Distances run along the axis from the middle of the belt.

- Drives, or returns, the belt of a linear module.
- Belt: round-tooth, 5 mm pitch, 25 mm wide, 1.5 mm thick under the teeth. It wraps half a turn.
- Housing: a 47 mm through bore, 80 mm wide. The pulley goes in from the side.
- Bearings: two, 30 x 47 x 9 mm, inner faces at ±14 mm; inner ring shoulder 35.4 mm.
- Input: either a 14 mm shaft with a 5 mm key, or a jaw coupling whose spider has arms 10.5 mm wide. The coupling plugs in from one side, inside the housing's face.
- Load: 894 N belt thrust at 5 m/s; input speed 3,000 rpm at most.
- Indoors, 800 a year.

The belt must turn inside the 47 mm bore. With 26 teeth it measures 43.2 mm over its back, leaving 1.9 mm all round. A turn moves it 130 mm, so 5 m/s needs 2,310 rpm, and 894 N needs 18.5 N m.

Shaft, teeth and claws are one piece of C45, so no joint carries the torque. The teeth are 27 mm long for the 25 mm belt. The shoulders beside them are 35 mm across, below the 35.9 mm tooth root, so the hob runs out freely, and they touch only the inner rings.

Two claws, 12 mm long, end at 39 mm, 1 mm inside the housing's face. The keyway runs out between them and can be broached right through. Under the journals 5.4 mm of steel remains over its corners.

The blank is turned and hobbed, the journals ground to 30.01 mm, and the rest zinc plated.

CAD program (build123d, mm):

```python
"""Pulley 26."""

import math
from types import SimpleNamespace as Sizes
from build123d import *

LEAD_IN = 0.5
BEARING_6805 = Sizes(bore=25, d=37, width=7, inner=28.8)
BEARING_6906 = Sizes(bore=30, d=47, width=9, inner=35.4)
BEARING_6902 = Sizes(bore=15, d=28, width=7, inner=19.2)
RING_37 = Sizes(groove=39, width=1.6, thick=1.5, depth=3.6)  # DIN 472
RING_47 = Sizes(groove=49.5, width=1.85, thick=1.75, depth=4.4)  # DIN 472
RING_28 = Sizes(groove=29.4, width=1.3, thick=1.2, depth=2.9)  # DIN 472
HTD_5M = Sizes(pitch=5, back=1.5, cord=0.57, tooth=2.06, tooth_r=1.49, depth=2.16, root_r=1.56, tip_r=0.48, socket=3.2)
HTD_3M = Sizes(pitch=3, back=1.2, cord=0.38, tooth=1.22, tooth_r=0.87, depth=1.28, root_r=0.91, tip_r=0.3, socket=1.9)
FLANK_ANGLE = 7
SHOULDER = 0.5
JOURNAL_FIT = 0.01  # k5
CLAW_RELIEF = 0.4
PULLEY_20 = Sizes(name="Pulley 20", belt=HTD_5M, teeth=20, half=12, bearing=BEARING_6805, ring=RING_37,
                  claw_root=20, claw_tip=29.5, arm=7.5, bore=10, key=3, key_to=6.4, pilot_holes=32, pilot_thread=5)  # keyway DIN 6885
PULLEY_26 = Sizes(name="Pulley 26", belt=HTD_5M, teeth=26, half=14, bearing=BEARING_6906, ring=RING_47,
                  claw_root=27, claw_tip=39, arm=10.5, bore=14, key=5, key_to=9.3, pilot_holes=42, pilot_thread=6)
PULLEY_25 = Sizes(name="Pulley 25", belt=HTD_3M, teeth=25, half=8.5, bearing=BEARING_6902, ring=RING_28,
                  claw_root=15.5, claw_tip=20.5, arm=4.6, bore=6, key=2, key_to=4, pilot_holes=25, pilot_thread=4)
for p in (PULLEY_20, PULLEY_26, PULLEY_25):
    p.pitch_r = p.teeth * p.belt.pitch / (2 * math.pi)
    p.tip_r = p.pitch_r - p.belt.cord
    p.root_r = p.tip_r - p.belt.depth
    p.back_r = p.tip_r + p.belt.back
    p.seat_end = p.half + p.bearing.width
    p.shoulder_d = p.bearing.inner - 0.4
    p.claw_d = p.bearing.bore - CLAW_RELIEF
X = Vector(1, 0, 0)


def outline_face(points):
    """A flat face through the points, whichever way round they run."""
    area = sum(a[0] * b[1] - a[1] * b[0] for a, b in zip(points, points[1:] + points[:1]))
    face = Face(Wire.make_polygon([(u, v, 0) for u, v in (points if area > 0 else points[::-1])]))
    return face.clean()


def turned(outline):
    """The half section (radius, z) of a round piece."""
    return Plane.XZ * outline_face(outline)


def toothed_section(p):
    """The HTD teeth: each groove is a round root, two short flanks and two rounded tips."""
    b, lean, half_pitch = p.belt, math.radians(FLANK_ANGLE), 180 / p.teeth
    centre, along, across = Vector(p.root_r + b.root_r, 0), Vector(math.cos(lean), math.sin(lean)), Vector(-math.sin(lean), math.cos(lean))
    start = centre + across * (b.root_r + b.tip_r)
    flank = math.sqrt((p.tip_r - b.tip_r) ** 2 - start.dot(across) ** 2) - start.dot(along)
    corner = start + along * flank
    side = [centre + across * b.root_r, corner - across * b.tip_r, corner + (corner.normalized() - across).normalized() * b.tip_r, corner.normalized() * p.tip_r]
    other = [Vector(v.X, -v.Y) for v in side]
    tooth = [Edge.make_three_point_arc(other[0], (p.root_r, 0), side[0]),
             *(e for v in (side, other) for e in (Edge.make_line(*v[:2]), Edge.make_three_point_arc(*v[1:]))),
             Edge.make_three_point_arc(side[3], (p.tip_r * X).rotate(Axis.Z, half_pitch), other[3].rotate(Axis.Z, 2 * half_pitch))]
    return Face(Wire([e.rotate(Axis.Z, 2 * k * half_pitch) for k in range(p.teeth) for e in tooth]))


def claw_outline(p):
    """What the arms of the spider leave of one quarter, about +y."""
    apex, far = p.arm / math.sqrt(2), p.claw_d
    return [(0, apex), (far, apex + far), (-far, apex + far)]


def pulley_outline(p, over):
    """The turned blank, with the radius over between its shoulders."""
    journal, teeth_end, c = (p.bearing.bore + JOURNAL_FIT) / 2, p.half - SHOULDER, LEAD_IN
    return [(journal - c, -p.seat_end), (journal, c - p.seat_end), (journal, -p.half), (p.shoulder_d / 2, -p.half), (p.shoulder_d / 2, -teeth_end),
            (over, -teeth_end), (over, teeth_end), (p.shoulder_d / 2, teeth_end), (p.shoulder_d / 2, p.half), (journal, p.half),
            (journal, p.seat_end - c), (p.claw_d / 2, p.seat_end), (p.claw_d / 2, p.claw_tip - c), (p.claw_d / 2 - c, p.claw_tip)]


p = PULLEY_26

with BuildPart() as part:
    extrude(toothed_section(p), p.claw_tip + 1, both=True)
    revolve(turned([(p.bore / 2, -p.seat_end), *pulley_outline(p, p.tip_r + LEAD_IN), (p.bore / 2, p.claw_tip)]), Axis.Z, mode=Mode.INTERSECT)
    with BuildSketch(Plane.XY.offset(p.claw_root)):
        Circle(p.claw_d / 2 + 1)
        with PolarLocations(0, 2):
            add(outline_face(claw_outline(p)), mode=Mode.SUBTRACT)
    extrude(amount=p.claw_tip, mode=Mode.SUBTRACT)
    Box(p.key_to, p.key, 2 * p.claw_tip, align=(Align.MIN, Align.CENTER, Align.CENTER), mode=Mode.SUBTRACT)

result = part.part
```
